The front of each thigh on a humanoid robot, two a year, needs a painted armour cover that hides the drives from visitors and takes light knocks indoors. Heights and depths count from the hip axis, with the knee axis 305 mm below it: the thigh's two side plates are 94 mm apart inside and 5 mm thick, their front edge runs from 52 mm in front at 58 below to 41 in front at 259 below, and they have 3.4 mm holes at 80 below, 44 in front, and at 200 below, 38.5 in front. A motor between the plates reaches 52 mm in front, and the cover should run from just under the hip to over the knee.

Two faceted shells don't justify a mould, so they are printed in resin, sanded and painted. The wall is 2.5 mm, enough for knocks on a piece that carries nothing.

The skirts end 1 to 2 mm in front of the plates' edges, so plates and cover read as one surface and the sides stay open. The face stands up to about 96 mm in front of the axis, well clear of the motor. Two bevelled ledges, each 8 mm high and dipping toward the middle, give the armour its look and stiffen the flat face. The lower end tapers to 46 mm and covers the knee down to 317 mm.

Four lugs, 9 mm thick at the screws, reach back between the plates to the holes. Where each leaves the shell, it narrows to a neck 3 mm thick and 10 mm high, its weakest section. A knock of 100 N on the face beside one pair of lugs puts 50 N on each neck, up to 11 mm to its side: 50 × 11 / (10 × 3² / 6) = 37 MPa in bending. A printing resin with a bending strength of 60 MPa bears that, but not twice as much. For harder knocks, fill the 1.5 mm notch beside the neck, which gives it the lug's full 9 mm. Thread-forming 2.9 mm screws go in from the sides into 2.3 mm pilot holes, so no fastener shows from the front, and the cover comes straight off forward.

The part in FreeCAD (millimetres):

```python
"""Thigh cover."""

import math
import FreeCAD as App
import Part
from FreeCAD import Vector

PILOT = {2.9: 2.3}  # for thread-forming screws in plastic
SIDES = (1, -1)


def rounded(points, radii):
    """A closed wire through the points, with a radius at each."""
    ends, arcs = [], []
    for k, (here, radius) in enumerate(zip(points, radii)):
        back = (points[k - 1] - here).normalize()
        on = (points[(k + 1) % len(points)] - here).normalize()
        half = back.getAngle(on) / 2
        start, end = here + back * (radius / math.tan(half)), here + on * (radius / math.tan(half))
        ends.append((start, end))
        if radius:
            middle = here + (back + on).normalize() * (radius * (1 / math.sin(half) - 1))
            arcs.append(Part.Arc(start, middle, end).toShape())
        else:
            arcs.append(None)
    edges = []
    for k, arc in enumerate(arcs):
        start, end = ends[k][1], ends[(k + 1) % len(ends)][0]
        if arc:
            edges.append(arc)
        if (end - start).Length > 1e-6:
            edges.append(Part.LineSegment(start, end).toShape())
    return Part.Wire(edges)


def section(half):
    """A closed wire in space that is symmetric about x = 0, from the corners (x, y, z, radius) of its +x half."""
    corners = both_halves(half)
    return rounded([Vector(*c[:3]) for c in corners], [c[3] for c in corners])


def both_halves(half):
    """The corners of an outline that is symmetric about x = 0, from those of its +x half."""
    return [*half, *((-c[0], *c[1:]) for c in reversed(half) if c[0])]


def brick(x0, x1, y0, y1, z0, z1):
    return Part.makeBox(abs(x1 - x0), abs(y1 - y0), abs(z1 - z0), Vector(min(x0, x1), min(y0, y1), min(z0, z1)))


WALL, FAR, FACE_CROWN, FACE_RADIUS, CREASE = 2.5, 400, 0.08, 150, 7
LUG_THICK, LUG_HIGH, LUG_BACK = 9, 10, 7
ROWS = [(-65, -65, 50, 52.5, 28, 88, 0), (-120, -92, 50, 51, 20, 88, 8), (-200, -156, 50, 47.5, 19, 88, 8), (-318, -318, 50, 41, 22, 90, 0)]
SWEEP = 1
FRONT = [(60, -60, 0), (60, -226, 0), (44, -242, 0), (26, -290, 0), (23, -317, 5)]
BETWEEN = 47
LUGS = [(-80, 51), (-200, 45.5)]


def armour(inset=0):
    """The faceted solid of a cover; with inset, the room inside it."""
    sections = []
    for k, (middle, sides, half, edge, face, depth, step) in enumerate(ROWS):
        if k in (0, len(ROWS) - 1):
            drop = inset if k else -inset
        else:
            drop = 0.7 * inset
        slope = min(SWEEP, (depth - edge - 8) / (half - face))
        for proud in ([0, step] if step else [0]):
            side, flat, front = half + proud / 3 - inset, face + 0.4 * (proud - inset), 1.1 * inset - depth - proud
            crease = front + FACE_CROWN * flat
            z = middle - proud - drop
            z_sides = sides - 1.4 * proud - drop * (1.4 if middle != sides else 1)
            sections.append(section([
                (side, inset - edge, z_sides, 0),
                (side, crease + slope * (side - flat), z_sides, CREASE - inset),
                (flat, crease, z, CREASE - inset),
                (0, front, z, FACE_RADIUS),
            ]))
    return Part.makeLoft(sections, True, True)


within = armour(1)
shell = armour().cut(armour(WALL))

corners = both_halves(FRONT)
front = rounded([Vector(x, FAR, z) for x, z, radius in corners], [radius for x, z, radius in corners])
shell = shell.common(Part.Face(front).extrude(Vector(0, -2 * FAR, 0)))

for z, edge in LUGS:
    for s in SIDES:
        inner, low, high = s * (BETWEEN - LUG_THICK), z - LUG_HIGH / 2, z + LUG_HIGH / 2
        shell = shell.fuse(brick(inner, s * FAR, -edge - 8, -edge - 1.5, low, high).common(within))
        lug = brick(inner, s * BETWEEN, -edge - 3, LUG_BACK + 5 - edge, low, high)
        shell = shell.fuse(lug.cut(brick(s * (BETWEEN - 6), s * FAR, -FAR, -edge, low, high)))

for z, edge in LUGS:
    for s in SIDES:
        shell = shell.cut(Part.makeCylinder(PILOT[2.9] / 2, LUG_THICK, Vector(s * BETWEEN, LUG_BACK - edge, z), Vector(-s, 0, 0)))

result = shell.removeSplitter()
Part.show(result)
```
